Under a small camera drone, this cover carries the camera's tilt drive from below and encloses the video board. Datum: centre line, z from the ground, nose toward -y; mm.

- Camera: 4.4 trunnions on y -52.5, z 22, outward from x ±18.2. The housing swings 14 behind that axis, within x ±12.5; beside that it is a barrel 18 across on the axis, out to x ±18.2. Drag ring, 5 outside, at x -21.6. Its flat cable leaves at x -6, 10 wide.
- Gears on z 22, x 19.9 to 22.7: 14 across on the camera's axis; 9.5 at y -41.7, on 2 mm journals; 9 at y -33.4.
- Servo: 6.2×13.5×16, x 2.6 to 18.6, y -33.4, underside z 18.9.
- Bracket above: joint z 22, 1.7 screws at (±15.9, -40.1), in 2.9 spigots that reach down to z 21.4. Hull: underside z 22 behind y -27.5, screws at (±18.4, -22).
- Video board: 27.6 wide, y -26.6 to 4.4, underside z 17.8, 1.4 screws at (±11, -4). Lens below it at (0, -14), 4.8 across, tip z 13.7. It runs warm.
- Stay above z 10. 200,000 a year.

All the tilt axes lie at z = 22, so the cover ends there and holds the lower half of every bearing. Camera, idler and servo drop in from above, and the bracket closes them in. That makes an open tray, which suits injection moulding in ABS with a 0.95 mm skin.

The trunnions get 0.15 mm of play and the idler's journals 0.12 mm. The drag ring's seat is 4.7 mm, which squeezes the 5 mm ring. Ribs stand 0.3 mm beyond the gears' faces, so wheel and pinion cannot creep off their shafts. Two more ribs cradle the servo, and another stops its far end.

The front wall stands 14.35 mm behind the camera's axis and clears its swing. The underside lies at z = 13.3, just below the tip of the lens, which looks through a 5.4 mm hole. Ten slots cool the board. The four main screws sit in tubes from below, their heads on 1 mm webs.

CAD program (build123d, mm):

```python
"""Belly cover."""

import math
from build123d import *

WALL, THIN = 1.0, 0.95  # webs under the screw heads and the servo's cradle ribs; the cover's skin
CORNER, SHUT_OFF = 0.5, 3.5  # radius of the mouldings' inside corners, and lean of the edges at which steel shuts on steel
KEEL = 22
CHIN = 38.5
STEP_Y = -27.5
TILT_Y = -52.5
TILT_Z = KEEL
BARREL_R = 9
CAP_IN = 18.6
CAP_OUT = 26.5
TRUNNION_D = 4.4
FACE_HIGH = 14
MODULE, WHEEL_TEETH, IDLER_TEETH, PINION_TEETH, GEAR_X, GEAR_WIDTH = 0.5, 26, 17, 16, 19.9, 2.8
JOURNAL, VESTIGE = 1.4, 0.6  # the idler's outer journal, and the room beyond it for the gate's vestige
IDLER_Y = TILT_Y + MODULE * (WHEEL_TEETH + IDLER_TEETH) / 2 + 0.05
PINION_Y = IDLER_Y + MODULE * (IDLER_TEETH + PINION_TEETH) / 2 + 0.05
SERVO_THICK, SERVO_WIDE, SERVO_LENGTH, SERVO_BOSS, CRADLES = 6.2, 13.5, 16, 1.3, (5.4, 11.6)
RING_X = -21.6
RING_SEAT = 4.7
BOX_FRONT, BOX_BACK, CHEEK_X, BELLY, BELLY_END = TILT_Y + FACE_HIGH + 0.35, STEP_Y - 0.1, 25.7, 13.3, 6.2
BRACKET_SCREWS, BELLY_SCREWS = [(15.9, -40.1), (-15.9, -40.1)], [(18.4, -22), (-18.4, -22)]
BRACKET_PLATE = 1.2  # the plate that is screwed to the hull
VIDEO_Z = 17.8
VIDEO_SCREWS = [(11, -4), (-11, -4)]
FLOW_Y = -14
RIBBON_X = -6
PILOT, CLEAR, SINK = {1.7: 1.35, 1.4: 1.1}, {1.7: 1.9, 1.4: 1.6}, {1.7: 3.6, 1.4: 3.1}


def lean(height, angle=1.0):
    """How far a drafted wall moves over a height."""
    return abs(height) * math.tan(math.radians(angle))


def rect(x0, x1, y0, y1):
    (x0, x1), (y0, y1) = sorted((x0, x1)), sorted((y0, y1))
    return [(x0, y0), (x1, y0), (x1, y1), (x0, y1)]


def flipped(points):
    return [(-x, y) for x, y in points[::-1]]


def inset(points, by):
    """An anticlockwise outline moved inward, by one size or by one for each side."""
    by = by if isinstance(by, list) else [by] * len(points)
    moved = []
    for k, (x, y) in enumerate(points):
        u, v = (Vector(x, y) - Vector(points[k - 1])).normalized(), (Vector(points[(k + 1) % len(points)]) - Vector(x, y)).normalized()
        turn, p, q = u.cross(v).Z, by[k - 1], by[k]
        moved.append((x - u.Y * p, y + u.X * p) if abs(turn) < 1e-6 else (x + (p * v.X - q * u.X) / turn, y + (p * v.Y - q * u.Y) / turn))
    return moved


def stack(points, levels, radius=0.0, plane=Plane.XY):
    """A drafted solid on an outline. Levels are (height, inset); radius rounds the corners."""
    with BuildPart() as body:
        for z, by in levels:
            with BuildSketch(plane.offset(z)) as level:
                Polygon(*inset(points, by), align=None)
                if radius:
                    fillet(level.vertices(), max(radius - (min(by) if isinstance(by, list) else by), 0.3))
        loft(ruled=True)
    return body.part


def rib(points, root, tip, angle=0.6, radius=0.0, plane=Plane.XY):
    """A rib or pocket with this outline at its tip, wider toward its root."""
    return stack(points, sorted([(root, -lean(tip - root, angle)), (tip, 0)]), radius, plane)


def slab(points, z0, z1, radius=0.0, plane=Plane.XY):
    with BuildPart() as body:
        with BuildSketch(plane.offset(z0)) as outline:
            Polygon(*points, align=None)
            if radius:
                fillet(outline.vertices(), radius)
        extrude(amount=z1 - z0, dir=plane.z_dir)
    return body.part


def turned(profile, at=(0, 0, 0), axis=(0, 0, 1)):
    """A solid of revolution from (radius, height) corners."""
    with BuildPart() as body:
        with BuildSketch(Plane.XZ):
            Polygon(*profile, align=None)
        revolve(axis=Axis.Z)
    return Plane(Vector(at), z_dir=axis).location * body.part


def rod(levels, at=(0, 0, 0), axis=(0, 0, 1)):
    """A full round solid from (diameter, height) steps."""
    return turned([(0, levels[0][1]), *[(d / 2, z) for d, z in levels], (0, levels[-1][1])], at, axis)


def boss(d, root, tip, at=(0, 0, 0), axis=(0, 0, 1), angle=0.6):
    """A round boss or core pin of diameter d at its tip, wider toward its root."""
    return rod([(d + 2 * lean(tip - root, angle), root), (d, tip)], at, axis)


def pin(d, z0, z1, at=(0, 0, 0), axis=(0, 0, 1)):
    return rod([(d, z0), (d, z1)], at, axis)


def edges_at(shape, *heights):
    return [edge for z in heights for edge in shape.edges() if all(abs(edge.position_at(t).Z - z) < 0.001 for t in (0, 0.3, 0.6, 1))]


def eased(room, *heights, radius=CORNER):
    """A room with its corners rounded at these heights."""
    with BuildPart() as body:
        add(room)
        fillet(edges_at(body, *heights), radius)
    return body.part


def rooted(feature, floor, way=1):
    """A rib or boss that stands (1) or hangs (-1) on a flat wall, with its root rounded."""
    box = feature.bounding_box()
    with BuildPart() as body:
        add(slab(rect(box.min.X - 1, box.max.X + 1, box.min.Y - 1, box.max.Y + 1), *sorted((floor, floor - way * 0.3))))
        rim = body.edges()
        add(feature)
        fillet([edge for edge in edges_at(body, floor) if edge not in rim], CORNER)
    return body.part


def pilot(size, mouth, floor, at, axis=(0, 0, 1)):
    """The pilot hole of a thread-forming screw, with its lead-in."""
    way = math.copysign(0.3, floor - mouth)
    return rod([(PILOT[size] + 0.5, mouth - way), (PILOT[size] + 0.5, mouth), (PILOT[size], mouth + way), (PILOT[size] - 2 * lean(floor - mouth - way, 0.55), floor)], at, axis)


def counterbore(size, mouth, seat, through, at):
    """The way for a screw from below, up to the web that its head bears on."""
    return rod([(SINK[size] + 2 * lean(seat - mouth, 0.55), mouth), (SINK[size], seat), (CLEAR[size], seat), (CLEAR[size], through)], at)


X_WAY = (1, 0, 0)


def gearbox_body(side, wall=0.0):
    """The bracket (1) or the belly cover (-1), or the room inside it, whose corners are round. Both carry half of each end of the barrel."""
    rim, ear = TILT_Z - side * bool(wall), TILT_Y + BARREL_R + 0.45
    front = [(13, BOX_FRONT), (13, ear), (CAP_IN, ear), (CAP_IN, TILT_Y - 1.5), (CHEEK_X, TILT_Y - 1.5), (CHEEK_X, BOX_BACK)]
    outline = front + ([] if side > 0 else [(21.6, BOX_BACK), (21.4, -18), (16, -12), (15.8, BELLY_END)])
    levels = lambda depth: sorted([(rim, wall - lean(rim - TILT_Z)), (TILT_Z + side * (depth - wall), wall + lean(depth - wall))])
    rounded = wall >= THIN
    box = lambda half, depth: eased(stack(half + flipped(half), levels(depth), wall + 0.9), TILT_Z + side * (depth - wall)) if rounded else stack(half + flipped(half), levels(depth))
    with BuildPart() as body:
        add(box(outline, TILT_Z - BELLY))
        for s in (-1, 1):
            end = [(2 * (BARREL_R - wall), s * 15), (2 * (BARREL_R - wall), s * (CAP_OUT - 1.1 - 0.6 * wall)), (2 * (BARREL_R - 1.3 - 0.6 * wall), s * (CAP_OUT + 0.2 - wall))]
            cap = rod(end, (0, TILT_Y, TILT_Z), X_WAY) & stack(rect(s * CAP_IN, s * CAP_OUT, TILT_Y - 12, TILT_Y + 12), levels(12))
            arcs = [edge for edge in cap.edges() if edge not in edges_at(cap, rim)]
            add(cap.fillet(CORNER, arcs) if rounded else cap)
        if side > 0:
            add(box([(13, BOX_FRONT), (13, ear), (CAP_IN, ear), (CAP_IN, BOX_BACK)], CHIN - TILT_Z - (BRACKET_PLATE - wall) * rounded))
    return body.part


def gearbox_ribs(side):
    """The gear case's inner wall, the idler's outer bearing, the stops that keep wheel and pinion on their flats, the friction ring's seat and the servo's cradle."""
    root, tip, floor, stop = TILT_Z + side * 17, TILT_Z, TILT_Z + side * (TILT_Z - BELLY - THIN), GEAR_X + GEAR_WIDTH + 0.3
    in_case = [rect(CAP_IN - 0.02, CAP_IN + THIN, TILT_Y + BARREL_R - 1, BOX_BACK - 0.5), rect(stop, CHEEK_X, IDLER_Y - 2, IDLER_Y + 2), rect(stop, CAP_OUT, PINION_Y - 0.55, PINION_Y + 0.55)]
    in_barrel = [rect(stop, CAP_OUT, TILT_Y - 0.55, TILT_Y + 0.55), rect(RING_X - 0.55, RING_X + 0.55, TILT_Y - 3.6, TILT_Y + 3.6)]
    cradles = [rib(rect(x, x + WALL, BOX_FRONT, BOX_BACK - (0.5 if side > 0 else 1.6)), root, tip) for x in CRADLES]
    return [*[rooted(rib(outline, root, tip), floor, -side) & slab(rect(CAP_IN - 2 * (side < 0) - 0.4, 30, TILT_Y, 0), 0, 50) for outline in in_case], *[rib(outline, root, tip) for outline in in_barrel],
            *[rooted(cradle, CHIN - BRACKET_PLATE if side > 0 else floor, -side) for cradle in cradles]]


def gearbox_seats():
    at, back, half = lambda y: (0, y, TILT_Z), CAP_IN - SERVO_LENGTH, SERVO_THICK / 2
    cradle = stack(rect(back, CAP_IN - SERVO_BOSS, PINION_Y - half, PINION_Y + half), [(TILT_Z - half, -0.02), (TILT_Z, -0.12), (TILT_Z + SERVO_WIDE - half, -0.02)])
    return [*[pin(TRUNNION_D + 0.15, s * (CAP_IN - 0.05), s * (CAP_IN + 1.6), at(TILT_Y), X_WAY) for s in (-1, 1)],
            pin(RING_SEAT, RING_X - 1, RING_X + 1, at(TILT_Y), X_WAY),
            pin(2.12, CAP_IN - 0.05, GEAR_X + GEAR_WIDTH + JOURNAL + VESTIGE, at(IDLER_Y), X_WAY),
            cradle + rod([(SERVO_THICK + 0.1, CAP_IN - SERVO_BOSS - 1), (SERVO_THICK + 0.1, CAP_IN), (2.6, CAP_IN), (2.6, CAP_IN + 1.6)], at(PINION_Y), X_WAY)]


def ribbon_notch(side):
    return rib(rect(RIBBON_X - 5.2, RIBBON_X + 5.2, BOX_FRONT - 1.5, BOX_FRONT + 2), TILT_Z - side, TILT_Z + side * 2.5, SHUT_OFF)


def belly_screw_ways():
    return [counterbore(1.7, BELLY - 1, TILT_Z - 0.6 - WALL, TILT_Z - 0.6, at) for at in BRACKET_SCREWS] + [counterbore(1.7, BELLY - 1, TILT_Z - WALL, TILT_Z, at) for at in BELLY_SCREWS]


with BuildPart() as room:
    add(gearbox_body(-1, THIN))
    # Screw tubes, the video board's bosses and rests, and the servo's end stop
    posts = [boss(5.3, BELLY, TILT_Z + 2, at) for at in BRACKET_SCREWS + BELLY_SCREWS] + [boss(3, BELLY, VIDEO_Z, at) for at in VIDEO_SCREWS]
    posts += [boss(2, BELLY, VIDEO_Z, (x, -19)) for x in (-11.5, 11.5)]
    posts += [rib(rect(CAP_IN - SERVO_LENGTH - 1.1, CAP_IN - SERVO_LENGTH - 0.2, PINION_Y - 2, PINION_Y + 2), BELLY, TILT_Z - 1)]
    for feature in gearbox_ribs(-1) + [rooted(post, BELLY + THIN) for post in posts]:
        add(feature, mode=Mode.SUBTRACT)
with BuildPart() as cover:
    add(gearbox_body(-1))
    add(room.part, mode=Mode.SUBTRACT)
    add(gearbox_seats() + belly_screw_ways() + [ribbon_notch(-1)], mode=Mode.SUBTRACT)
    add([boss(3.05, TILT_Z + 1, TILT_Z - 0.6, at, angle=5) for at in BRACKET_SCREWS], mode=Mode.SUBTRACT)
    add([pilot(1.4, VIDEO_Z, BELLY + 0.8, at) for at in VIDEO_SCREWS], mode=Mode.SUBTRACT)
    # Window of the downward camera, and vents
    add(pin(5.4, BELLY - 1, BELLY + 2, (0, FLOW_Y)), mode=Mode.SUBTRACT)
    add([slab(rect(x - 1.1, x + 1.1, *span), BELLY - 1, BELLY + 2, 0.9) for x in (-7.4, -3.7, 0, 3.7, 7.4) for span in ((-28.5, -18), (-10, 3.5))], mode=Mode.SUBTRACT)

result = cover.part
```
